A robot spreads cream with a finger whose 10 mm steel stem sits in a hollow aluminium neck. This part must lock the stem in the neck and let it be changed.

- Neck: 19.97 mm outside, 14 mm long, wall 5 mm. It ends at a 27 mm shoulder, the datum.
- A 5.5 mm plain hole goes through one side of the neck, 7 mm from the shoulder, and leads to the stem.
- The neck must keep no thread of its own, since a worn thread there would cost the whole adapter.
- The stem may be pulled or turned by 30 N at its tip. Pressing loads go into the bottom of its bore.
- Room: 50 mm across and no longer than the neck.
- Staff handle it with wet gloves and wipe it daily.
- 3,000 a year.

The thread has to lie outside the neck, so I make a ring round it: 20 mm bore, 43 mm outside, 14 mm long, turned from 6061-T6. One M5 thread runs through its wall, 7 mm from the shoulder. A set screw in it passes the neck's plain hole and presses on the stem, and the reaction pulls the collar against the neck's far side. One screw thus holds stem and collar together.

The wall gives 11.5 mm of thread, more than two diameters, which lasts through many changes in aluminium. At only 1 N m the screw presses with about 1 / (0.2 × 0.005) = 1,000 N. With friction of 0.15 that holds 150 N against a pull of 30.

Four flats, 38 mm apart, give wet gloves a grip. They stop 4 mm short of the free end and leave a round rim there. Both ends have 1 mm chamfers, but the flats are 2.5 mm deep and cut the outer one away where they run out at the shoulder end. Left square, the edges there and at the rim could nick a glove, so they are broken by 0.3 mm after milling.

CAD program (build123d, mm):

```python
"""Finger collar. The neck's shoulder is at z = -55, and the free end at z = -69."""

from math import hypot
from build123d import *

CAST_RADIUS, EDGE = 1, 0.3
BARREL_END = -55
NECK_D = 20
COLLAR_D, COLLAR_THICK, COLLAR_FLATS = 43, 14, 38


def corners(profile):
    """A turned outline of (diameter, z) or (diameter, z, chamfer) as (radius, z) points."""
    plain, points = [(p[0] / 2, p[1]) for p in profile], []
    for k, (r, z) in enumerate(plain):
        if len(profile[k]) == 2:
            points.append((r, z))
            continue
        for r2, z2 in (plain[k - 1], plain[(k + 1) % len(plain)]):
            share = profile[k][2] / hypot(r2 - r, z2 - z)
            points.append((r + (r2 - r) * share, z + (z2 - z) * share))
    return points


def section(profile, rounds=(), radius=CAST_RADIUS):
    """The half section to revolve about Z; rounds lists the corners that get a radius."""
    points = corners(profile)
    with BuildSketch(Plane.XZ) as half:
        with BuildLine():
            Polyline(*points, close=True)
        make_face()
        if rounds:
            fillet([half.vertices().sort_by_distance((profile[k][0] / 2, profile[k][1], 0))[0] for k in rounds], radius)
    return half.sketch


def ring_profile(outside, bore, low, high, edge=0):
    return [(d, z, edge) if edge and d else (d, z) for d, z in ((bore, low), (outside, low), (outside, high), (bore, high))]


def rod(d, low, high, mode=Mode.ADD):
    with Locations((0, 0, (low + high) / 2)):
        Cylinder(d / 2, high - low, mode=mode)


def radial(r, angle, z):
    """A place on a cylinder about Z, with its own z pointing outward."""
    return Rot(0, 0, angle) * Pos(r, 0, z) * Rot(0, 90, 0)


def finger_collar_profile():
    return ring_profile(COLLAR_D, NECK_D, BARREL_END - COLLAR_THICK, BARREL_END, 1)


with BuildPart() as grip:  # finger flats over a round rim, with their square edges broken
    with BuildSketch(Plane.XY.offset(BARREL_END)):
        Rectangle(COLLAR_FLATS, COLLAR_FLATS, rotation=45)
    extrude(amount=-COLLAR_THICK)
    chamfer(grip.edges().group_by(Axis.Z)[-1], EDGE)
    # The rim stands 1 mm outside the collar, and its chamfer is 1 mm larger, so that it takes just EDGE off the collar
    revolve(section(ring_profile(COLLAR_D + 2, 0, BARREL_END - COLLAR_THICK, BARREL_END - COLLAR_THICK + 4, EDGE + 1)), Axis.Z)

with BuildPart() as collar:
    revolve(section(finger_collar_profile()), Axis.Z)
    add(grip.part, mode=Mode.INTERSECT)
    with Locations(radial(0, 0, BARREL_END - COLLAR_THICK / 2)):
        rod(5, 0, COLLAR_D, Mode.SUBTRACT)

result = collar.part
```
